The bow of a 1:5 submersible model needs its main window: a heavy bolted frame round a clear pane. Visitors see it from half a metre away.

Datum: a point on the hull's surface at the bow, on the centreline, with the axis square to the surface.

- The real frame is about 0.4 m across and has 18 bolts.
- The pane is a clear disc, 40 mm in diameter and 4 mm thick, fitted from the front.
- The hull is painted ABS, 3 mm thick, curved in both directions and symmetrical about the centreline; its surface data is supplied. A seam between its halves runs straight through the datum. There is no hole in the hull here, and none may be cut.
- Loads: only cleaning and curious fingers.
- Indoors. Three a year.

Eighteen bolt heads 4 mm across and a stepped rim need sharp detail, so the frame is printed in resin and painted.

It is 78 mm across, close to the 80 mm that the scale asks for. The outer step is 8 mm wide and stands 4 mm high; the bolt heads rise 1.5 mm from it. The inner ring rises to 7 mm and slopes down to the pane, which gives the look of a thick pressure window.

With no hole behind it, the frame has a closed floor. The pane drops into a pocket with 0.15 mm of play each side and rests on that floor, 1 mm in front of the datum. Its face lies 2 mm below the rim, where fingers rarely catch its edge. The bow leans forward here, so the window faces 22° downward and the loose pane would fall out: it is glued to the floor with a few small dots of clear epoxy near its edge.

The back starts 5 mm deeper than the datum and is trimmed to the hull's surface, less a 0.05 mm glue line. So it sits on the curve and covers the seam.

The part in build123d (millimetres):

```python
"""Front viewport, in the hull's coordinates: +x is forward, +y is port and +z is up.

The brief's datum lies at about (590, 0, 400); its axis points forward and 22 degrees down.
"""

import math
from functools import cache
from build123d import *

AFT = (-1, 0, 0)
PORT = (0, 1, 0)
BOND = 0.05
FIT = 0.15
DECK_Z = 712
LAP = 9  # each half's sections are centred this far past the seam, which gives the plug its draft
HULL_ROWS = [  # control sections of the round body: x, keel, crown, half width
    (-910, 424, 472, 24), (-855, 403, 493, 45), (-780, 371, 525, 77), (-680, 328, 568, 120), (-580, 285, 611, 163), (-480, 242, 654, 206),
    (-380, 210, 693, 243), (-280, 178, 721, 272), (-180, 160, 744, 283), (-80, 160, 744, 283), (40, 160, 744, 283), (160, 160, 744, 283),
    (270, 160, 744, 283)]
BOW_NET = [  # control points of chin and brow, keel to crown; the last row is the stem
    [(349, 0, 157), (348, 71, 166), (348, 131, 189), (348, 184, 223), (353, 228, 269), (358, 263, 326), (363, 283, 386), (362, 290, 443),
     (362, 287, 499), (367, 270, 565), (370, 233, 630), (373, 184, 680), (375, 130, 715), (378, 70, 738), (380, 0, 747)],
    [(415, 0, 165), (412, 69, 173), (405, 127, 194), (400, 178, 226), (405, 225, 272), (416, 262, 333), (426, 280, 396), (427, 283, 435),
     (429, 285, 472), (446, 271, 547), (462, 231, 624), (472, 179, 680), (481, 126, 715), (485, 68, 738), (489, 0, 747)],
    [(463, 0, 172), (458, 68, 181), (442, 123, 198), (431, 175, 227), (429, 222, 273), (433, 258, 336), (447, 276, 401), (457, 281, 437),
     (462, 280, 465), (504, 271, 531), (536, 231, 616), (554, 174, 680), (566, 120, 715), (575, 65, 737), (579, 0, 745)],
    [(485, 0, 179), (485, 63, 185), (471, 115, 200), (458, 170, 231), (450, 214, 280), (450, 249, 342), (466, 266, 408), (478, 270, 449),
     (489, 264, 465), (552, 267, 522), (604, 230, 605), (622, 168, 675), (633, 114, 710), (640, 59, 731), (641, 0, 738)],
    [(495, 0, 183), (498, 58, 192), (497, 101, 203), (482, 147, 246), (480, 180, 298), (486, 204, 356), (503, 218, 421), (519, 220, 466),
     (534, 218, 475), (614, 235, 537), (681, 215, 601), (686, 153, 667), (684, 104, 701), (685, 52, 720), (680, 0, 727)],
    [(499, 0, 187), (503, 48, 197), (514, 87, 213), (511, 108, 259), (524, 122, 313), (542, 129, 371), (565, 135, 434), (578, 138, 479),
     (590, 135, 491), (672, 161, 556), (740, 164, 608), (735, 123, 658), (723, 85, 688), (715, 45, 707), (707, 0, 716)],
    [(502, 0, 189), (508, 34, 200), (517, 70, 225), (534, 86, 266), (553, 86, 319), (577, 86, 376), (601, 86, 439), (620, 91, 489),
     (621, 91, 506), (698, 104, 563), (766, 107, 613), (763, 86, 651), (746, 60, 679), (732, 33, 697), (720, 0, 708)],
    [(503, 0, 191), (511, 18, 203), (520, 38, 230), (535, 55, 271), (556, 63, 324), (579, 66, 382), (603, 67, 443), (625, 71, 494),
     (628, 64, 507), (710, 57, 564), (780, 56, 615), (777, 45, 648), (759, 31, 674), (742, 17, 691), (726, 0, 704)],
    [(504, 0, 192), (512, 0, 204), (523, 0, 230), (540, 0, 271), (561, 0, 324), (584, 0, 381), (608, 0, 441), (627, 0, 490),
     (631, 0, 505), (714, 0, 564), (784, 0, 615), (782, 0, 647), (764, 0, 673), (744, 0, 689), (728, 0, 702)],
]
VIEWPORT_D, VIEWPORT_T, VIEWPORT_BOLTS = 78, 7, 18
SIDE_VIEWPORT = (200, 410)
FRONT_VIEWPORT_Z = 400
FRONT_PANE = 40
PANE_T = 4
CUT = Mode.SUBTRACT


def flipped(point, side=-1):
    return tuple(v * k for v, k in zip(point, (1, side, 1)))


def corner_path(corners):
    """The lines and arcs (start, end, radius; + is anticlockwise) round corners (u, v) or (u, v, radius)."""
    bends = []
    for before, corner, after in zip(corners[-1:] + corners[:-1], corners, corners[1:] + corners[:1]):
        at = Vector(*corner[:2])
        into, out = (at - Vector(*before[:2])).normalized(), (Vector(*after[:2]) - at).normalized()
        turn, radius = math.atan2(into.cross(out).Z, into.dot(out)), sum(corner[2:])
        back = radius * math.tan(abs(turn) / 2)
        bends.append((at - into * back, at + out * back, math.copysign(radius, turn)))
    path = [step for bend, following in zip(bends, bends[1:] + bends[:1]) for step in (bend, (bend[1], following[0], 0))]
    return [step for step in path if (step[1] - step[0]).length > 1e-6]


def outline(corners):
    with BuildSketch() as sketch:
        with BuildLine():
            for start, end, radius in corner_path(list(corners)):
                RadiusArc(start, end, -radius) if radius else Line(start, end)
        make_face()
    return sketch.sketch


def spin(profile, mode=Mode.ADD):
    """Revolves corners (r, z) about z."""
    revolve(Plane.XZ * outline(profile), Axis.Z, mode=mode)


GIRTH = len(BOW_NET[0]) - 1


@cache
def hull_net():
    step = math.pi / GIRTH
    full = 3 / (2 + math.cos(step))  # control points stand outside the circle that they give
    net = [[(x, full * (half + LAP) * math.sin(k * step), (keel + crown - full * (crown - keel) * math.cos(k * step)) / 2) for k in range(GIRTH + 1)]
           for x, keel, crown, half in HULL_ROWS] + BOW_NET
    net.append([flipped(p) for p in net[-2]])
    return [[flipped(row[1]), *row, flipped(row[-2])] for row in net]


def net_point(along, around, rise):
    """A point of the cubic B-spline surface over the net."""
    def weights(t, count):
        first = min(int(t), count - 4)
        u = t - first
        return list(enumerate(((1 - u) ** 3, 3 * u**3 - 6 * u**2 + 4, -3 * u**3 + 3 * u**2 + 3 * u + 1, u**3), first))

    net = hull_net()
    shares = [(a * b / 36, net[i][j]) for i, a in weights(along, len(net)) for j, b in weights(around, GIRTH + 3)]
    x, y, z = (sum(share * point[k] for share, point in shares) for k in range(3))
    return Vector(x, y - LAP, DECK_Z + rise * (z - DECK_Z))


@cache
def skin(depth, rise=1):
    """The solid port half of the hull, lofted so deep under its outer face."""
    stem, sections = len(hull_net()) - 3, []
    for along in [k / 3 for k in range(3 * stem + 1)]:
        row, u = [], min(along, stem - 0.02)
        for v in [k / 2 for k in range(2 * GIRTH + 1)]:
            normal = (net_point(u, v + 0.01, rise) - net_point(u, v - 0.01, rise)).cross(net_point(u + 0.01, v, rise) - net_point(u - 0.01, v, rise))
            p = net_point(along, v, rise) - normal.normalized() * depth
            row.append(Vector(p.X if along else net_point(0, 0, rise).X, -LAP if along == stem or v in (0, GIRTH) else p.Y, p.Z))
        sections.append(row)
    side = Shell.make_loft([Wire([Edge.make_spline(row, parameters=list(range(len(row))))]) for row in sections]).face()
    stern, *rim = side.edges().sort_by(Axis.X)
    post = Edge.make_line(sections[0][0], sections[0][-1])
    return Solid(Shell([side, Face(Wire([stern, post])), Face(Wire([*rim, post]))]))


@cache
def on_skin(start, way, rise=1):
    """Where a line from outside meets the port skin, and the normal there."""
    side = skin(0, rise).faces().filter_by(GeomType.BSPLINE)[0]
    point, normal = min(side.find_intersection_points(Axis(start, way)), key=lambda hit: (hit[0] - Vector(start)).length)
    return point, normal if normal.dot(Vector(way)) < 0 else -normal


def viewport_seat(side):
    if side:
        point, normal = on_skin((900, *SIDE_VIEWPORT), AFT)
        return Plane(flipped(point, side), z_dir=flipped(normal, side))
    point, normal = on_skin((900, 0, FRONT_VIEWPORT_Z), AFT)
    return Plane(point, PORT, (normal.X, 0, normal.Z))


def viewport_ring(side, pane):
    seat = pane / 2 + FIT
    with BuildPart() as ring:
        spin([(0, -5), (VIEWPORT_D / 2, -5), (VIEWPORT_D / 2, 4, 1), (VIEWPORT_D / 2 - 8, 4), (VIEWPORT_D / 2 - 10, VIEWPORT_T),
              (seat + 5, VIEWPORT_T), (seat, 1 + PANE_T), (seat, 1), (0, 1)])
        with BuildSketch(Plane.XY.offset(4)):
            with PolarLocations(VIEWPORT_D / 2 - 4.5, VIEWPORT_BOLTS):
                RegularPolygon(2, 6)
        extrude(amount=1.5)
    return viewport_seat(side).location * ring.part


blank = viewport_ring(0, FRONT_PANE)
depth = -BOND
mode = CUT
rise = 1

with BuildPart() as part:
    add(blank)
    split(bisect_by=Plane.ZX)
    add(skin(depth, rise), mode=mode)
    mirror(about=Plane.XZ)

result = part.part
```
